Behind a robot's base, cables need 25 mm of depth to turn between the base's rear face and a flat connector panel. Design the piece that holds the panel off and closes the sides. Heights are from the bench, widths from the middle. The rear face is flat, 114 mm wide and 182 high, with a window from -46 to 46 and from height 6 to 165. Four M4 screws at ±51, heights 20 and 162, pass through panel and piece into the base. People tug on the connectors by hand. The room is dry, and 120 are needed a year.

What is wanted is a stiff spacer with two parallel faces. A frame milled from 6061 plate gives that in a simple set-up, with no tooling to pay off at 120 a year. It is painted black.

The frame is 112 mm wide, from height 4 to 178, so it sits about 1 mm inside the base's edges at the sides. It is 25 mm deep, as the cables ask. The opening is 92 mm wide, in line with the window.

That leaves side walls of 10 mm, with the 4.5 mm screw holes down their middle and 2.75 mm of metal on each side. The screws clamp panel, frame and base in one stack, so the frame needs no threads. Top and bottom carry no screws and are 5 mm thick. The inner corners have a 6.5 mm radius, which a 12 mm cutter can follow.

The model, in build123d:

```python
"""Connector box."""

from build123d import *

CLEAR = {3: 3.4, 4: 4.5, 5: 5.5, 6: 6.6, 8: 9.0}
BLOCK_X = -128
BOX_X, BOX_HALF, BOX_LOW, BOX_TOP = -153, 56, 4, 178
WINDOW_HALF = 46
BOX_SCREWS = [(y, z) for y in (-51, 51) for z in (20, 162)]  # across, up


def corners(x, y, centre=(0, 0)):
    return [(centre[0] + i * x, centre[1] + j * y) for i, j in ((1, 1), (-1, 1), (-1, -1), (1, -1))]


def rod(d, z0, z1, at=(0, 0)):
    return Solid.make_cylinder(d / 2, abs(z1 - z0), Plane((*at, min(z0, z1))))


def rounded(points, radii=0):
    """A polygon with its corners rounded, each to its own radius."""
    with BuildSketch() as sketch:
        Polygon(*points, align=None)
        for point, radius in zip(points, radii if isinstance(radii, tuple) else [radii] * len(points)):
            if radius:
                fillet(sketch.vertices().sort_by_distance((*point, 0))[0], radius)
    face = sketch.face()
    return face if face.normal_at().Z > 0 else -face


def cut_at(place, spots, tool):
    """Takes the tool out of the part at each spot of a face; the face's Z points out of the metal."""
    add([place * Pos(*spot) * tool for spot in spots], mode=Mode.SUBTRACT)


def drilled(place, spots, d, depth, above=0.0):
    cut_at(place, spots, rod(d, -depth, above))


def near(z, at=(0, 0)):
    return Pos(*at, z)


BOX_DEEP = BLOCK_X - BOX_X
BOX_FACE = rounded(corners(BOX_HALF, (BOX_TOP - BOX_LOW) / 2, (0, (BOX_TOP + BOX_LOW) / 2)), 4)
BOX_ROOM = rounded(corners(WINDOW_HALF, (BOX_TOP - BOX_LOW) / 2 - 5, (0, (BOX_TOP + BOX_LOW) / 2)), 6.5)

with BuildPart() as box:
    extrude(BOX_FACE, BOX_DEEP)
    extrude(BOX_ROOM, BOX_DEEP, mode=Mode.SUBTRACT)
    drilled(near(BOX_DEEP), BOX_SCREWS, CLEAR[4], BOX_DEEP)

result = box.part
```
